Pulled back 2.5 mm, this part frees a network plug. It lifts the port's two flaps, 0.7 mm in at y 33.8, flush with the plug's sides, x ±9.175. The shoulders that hold the flaps are bevelled there to x ±8.825. Datum: middle plane x 0, plug tip y 0, housing's lowest face z 0.

Greased side channels: floors x ±7.75, z 3.5 to 9.1; behind y 59.5 they are open below, past a 0.8 bevel. Ahead of y 33.8 they continue as slots, z 5.1 to 7.5, to y 29.7; the slots' floors slope out to x ±8.2 at y 33.0 and stay there. Guides at y 63 to 66.1 reach x ±8.575 below z 7.2. Lid grooves, y 35.2 to 40.2: outer walls x ±8.375, roofs z 9.7.

Springs, 1.2 inside, press forward at x ±6.2, z 8.75, y 47.2. Stop walls: y 44.2 in front; y 67.0 behind, z 8.3 to 9.1. Above z 8.3 there is room inward to x ±5.1 at y 44.2 to 50.0, and to x ±5.8 at y 61.6 to 67.0. The sides can join only below z 1.4, behind y 59.5.

A soft handle, moulded on behind y 68.2, pulls with 30 N. We need 200,000 a year.

Thin, springy and wear-resistant points to 0.3 mm spring-hard 301 stainless, and 200,000 a year to a progressive die. Bends have a 1.2 inside radius, four thicknesses, so that the hard strip doesn't crack.

Two arms are joined by a bridge under the housing. Each arm ends in a 2.0 high tongue with a 20° ramp: the stroke allows 2.5 x tan 20° = 0.91 mm of lift, against the 0.7 needed. A foot ahead of the crest rests on the slot's floor when the flap presses. It starts 0.2 off that floor, so the pressed crest sinks to about x 8.98 and the flap stays 0.2 short of flush; it still clears the shoulder's bevelled edge, x 8.825, by 0.15. So the plug comes free, but the lift is 0.5, which misses the 0.7 needed. For a flush lift the foot must be bent in by 0.7 instead of 0.5, at 39° instead of 30°, with its tip and the crest left where they are in y. Its inner edge then stands at x 9.025 - 0.7 - 0.15 x cos 39° = 8.21, only 0.01 off the floor.

An ear on each arm runs in the lid's groove, 0.1 from its outer wall, so the arms can't spread and jam in the port. One pair of folded lugs meets the front stops and carries tangs, 0.9 wide at the root, for the springs. A second pair meets the rear stop. A pressed rib, 0.3 deep, stiffens each arm.

The tails have four 1.6 holes each to key the handle. Across two holes the stress is 15 / (2.2 x 0.3) = 23 MPa.

CAD program (CadQuery, mm):

```python
"""Latch slider. Pulled back, its ramps lift the cage's flaps over the latch shoulders; the foot ahead of each crest bears the flap's force."""

import cadquery as cq
from math import radians, tan

HALF = 18.35 / 2
PLAY = 0.1
RUNNING = 0.2
BLOCK_END = 59.5
SEAM_Z = 9.1
CHANNEL_Z = 3.5
TAIL_Z = 1.4
SHEET = 0.3
PUNCH_R = 0.2
ROOT_R = 0.8
BEND_R = 4 * SHEET  # for spring-hard strip
FOLD = BEND_R + SHEET
ARM_Z, ARM_TOP, PLATE_Z, TAIL_TOP = CHANNEL_Z + RUNNING, SEAM_Z - RUNNING, 2.5, 7.9
JOG, FOOT_JOG, TAIL_JOG, INSET = 0.9, 0.5, 0.7, 0.1
RAMP_ANGLE, JOG_ANGLE = 20, 30
TIP_Y, TONGUE_H, CREST_L, ARM_Y, POCKET_END, TAIL_JOG_Y = 30.0, 2.0, 0.95, 34.9, 38.0, 66.6
ARM_MID = (ARM_Z + ARM_TOP) / 2
EAR_Y, EAR_END, EAR_TOP = 35.5, 37.4, 9.5
RIB_Y, RIB_Z, RIB_L, RIB_W, RIB_DEEP = 47.5, 5.7, 12.6, 1.2, 0.3  # no deeper than hard strip stretches
NICK_Y, NICK_END, NICK_H = 55.8, 58.5, 0.6
BRIDGE_Y, BRIDGE_END, BRIDGE_Z = BLOCK_END + PLAY, 65.9, TAIL_Z - RUNNING - SHEET  # the bridge meets the rear block only under a push on the tab
SPRING_LUG = (44.2, 47.2, 5.3)  # from y, to y, inward to x
STOP_LUG = (61.8, 64.5, 6.4)
TANG_L, TANG_W, TANG_TIP = 2.0, 0.9, 0.6
RELIEF_W, RELIEF_Z = 0.6, ARM_TOP - FOLD - PUNCH_R
TAIL_END, KEY_D = 74.2, 1.6
KEYS = [(y, z) for y in (70.1, 72.7) for z in (3.9, 6.5)]  # holes that the tab's plastic fills
CREST_X = HALF - SHEET / 2
ARM_X, POCKET_X = CREST_X - INSET, CREST_X - JOG
RAMP_SLOPE, JOG_SLOPE = tan(radians(RAMP_ANGLE)), tan(radians(JOG_ANGLE))
CREST_Y = TIP_Y + FOOT_JOG / JOG_SLOPE
ARM_PATH = [(CREST_X - FOOT_JOG, TIP_Y), (CREST_X, CREST_Y), (CREST_X, CREST_Y + CREST_L), (POCKET_X, CREST_Y + CREST_L + JOG / RAMP_SLOPE),
            (POCKET_X, POCKET_END), (ARM_X, POCKET_END + (JOG - INSET) / RAMP_SLOPE), (ARM_X, TAIL_JOG_Y),
            (ARM_X - TAIL_JOG, TAIL_JOG_Y + TAIL_JOG / JOG_SLOPE), (ARM_X - TAIL_JOG, TAIL_END)]
SPRING_D = 1.8
SPRING_X, SPRING_Y, SPRING_Z = SPRING_LUG[2] + SPRING_D / 2, SPRING_LUG[1], ARM_TOP - SHEET / 2
TANG = [(SPRING_X + side * w / 2, y) for side, w, y in (
    (-1, TANG_W, SPRING_Y), (-1, TANG_TIP, SPRING_Y + TANG_L), (1, TANG_TIP, SPRING_Y + TANG_L), (1, TANG_W, SPRING_Y))]


def to_face(run):
    """Step from the middle plane to the sheet's face on the left of a run."""
    return cq.Vector(-run.y, run.x) * (SHEET / 2)


def strip(workplane, path, length):
    """Sheet that is bent along the path of its middle plane."""
    middle = [cq.Vector(*point) for point in path]
    start = middle[0] - to_face((middle[1] - middle[0]).normalized())
    bent = workplane.moveTo(start.x, start.y)
    # Up one face of the sheet and back down the other
    for way in (middle, middle[::-1]):
        runs = [(b - a).normalized() for a, b in zip(way, way[1:])]
        first, last = way[0] + to_face(runs[0]), way[-1] + to_face(runs[-1])
        bent = bent.lineTo(first.x, first.y)
        for corner, run, turned in zip(way[1:], runs, runs[1:]):
            setback = (BEND_R + SHEET / 2) * tan(run.getAngle(turned) / 2)
            a = corner - run * setback + to_face(run)
            b = corner + turned * setback + to_face(turned)
            bent = bent.lineTo(a.x, a.y).tangentArcPoint((b.x, b.y), relative=False)
        bent = bent.lineTo(last.x, last.y)
    return bent.close().extrude(length)


def rib(face_x):
    """The stiffening rib's shape, sunk from a face of the arm with walls at 45 degrees."""
    return (
        cq.Workplane("YZ", origin=(face_x - RIB_DEEP, RIB_Y, RIB_Z))
        .slot2D(RIB_L + 2 * RIB_DEEP, RIB_W + 2 * RIB_DEEP)
        .extrude(2 * RIB_DEEP)  # half of it stands proud of the face
        .faces("<X").edges().chamfer(RIB_DEEP)
    )


low, high = ARM_MID - TONGUE_H / 2, ARM_MID + TONGUE_H / 2
arm = (
    cq.Workplane("YZ")
    .polyline([
        (TIP_Y - 1, low), (ARM_Y, low), (ARM_Y, ARM_Z), (NICK_Y, ARM_Z), (NICK_Y, ARM_Z + NICK_H), (NICK_END, ARM_Z + NICK_H), (NICK_END, ARM_Z),
        (BRIDGE_Y, ARM_Z), (BRIDGE_Y, PLATE_Z), (TAIL_END, PLATE_Z), (TAIL_END, TAIL_TOP),
        (STOP_LUG[1] + RELIEF_W, TAIL_TOP), (STOP_LUG[1] + RELIEF_W, RELIEF_Z), (STOP_LUG[0] - RELIEF_W, RELIEF_Z), (STOP_LUG[0] - RELIEF_W, ARM_TOP),
        (SPRING_LUG[1] + RELIEF_W, ARM_TOP), (SPRING_LUG[1] + RELIEF_W, RELIEF_Z), (SPRING_LUG[0] - RELIEF_W, RELIEF_Z), (SPRING_LUG[0] - RELIEF_W, ARM_TOP),
        (EAR_END, ARM_TOP), (EAR_END, EAR_TOP), (EAR_Y, EAR_TOP), (EAR_Y, ARM_TOP), (ARM_Y, ARM_TOP), (ARM_Y, high), (TIP_Y - 1, high),
    ])
    .close()
    .extrude(HALF + 1)
    .edges("|X")
    .filter(lambda e: TIP_Y < e.Center().y < TAIL_END - 1 and abs(e.Center().y - BRIDGE_Y) > PLAY)
    .fillet(PUNCH_R)
    .edges(cq.selectors.NearestToPointSelector(((HALF + 1) / 2, BRIDGE_Y, ARM_Z)))
    .fillet(ROOT_R)
)
arm = arm.cut(cq.Workplane("YZ").pushPoints(KEYS).circle(KEY_D / 2).extrude(HALF + 1))

slider = (
    strip(cq.Workplane("XY"), ARM_PATH, EAR_TOP)
    .intersect(arm)
    .union(rib(ARM_X - SHEET / 2))
    .cut(rib(ARM_X + SHEET / 2))
)
for y0, y1, x in (SPRING_LUG, STOP_LUG):
    slider = slider.union(
        strip(cq.Workplane("XZ", origin=(0, y1, 0)), [(ARM_X, RELIEF_Z), (ARM_X, SPRING_Z), (x, SPRING_Z)], y1 - y0))
# The tang that the spring is threaded on
slider = slider.union(cq.Workplane("XY", origin=(0, 0, ARM_TOP - SHEET)).polyline(TANG).close().extrude(SHEET))
slider = slider.union(
    strip(cq.Workplane("XZ", origin=(0, BRIDGE_END, 0)),
          [(0, BRIDGE_Z + SHEET / 2), (ARM_X, BRIDGE_Z + SHEET / 2), (ARM_X, PLATE_Z)], BRIDGE_END - BRIDGE_Y))

result = slider.mirror("YZ", union=True)
```
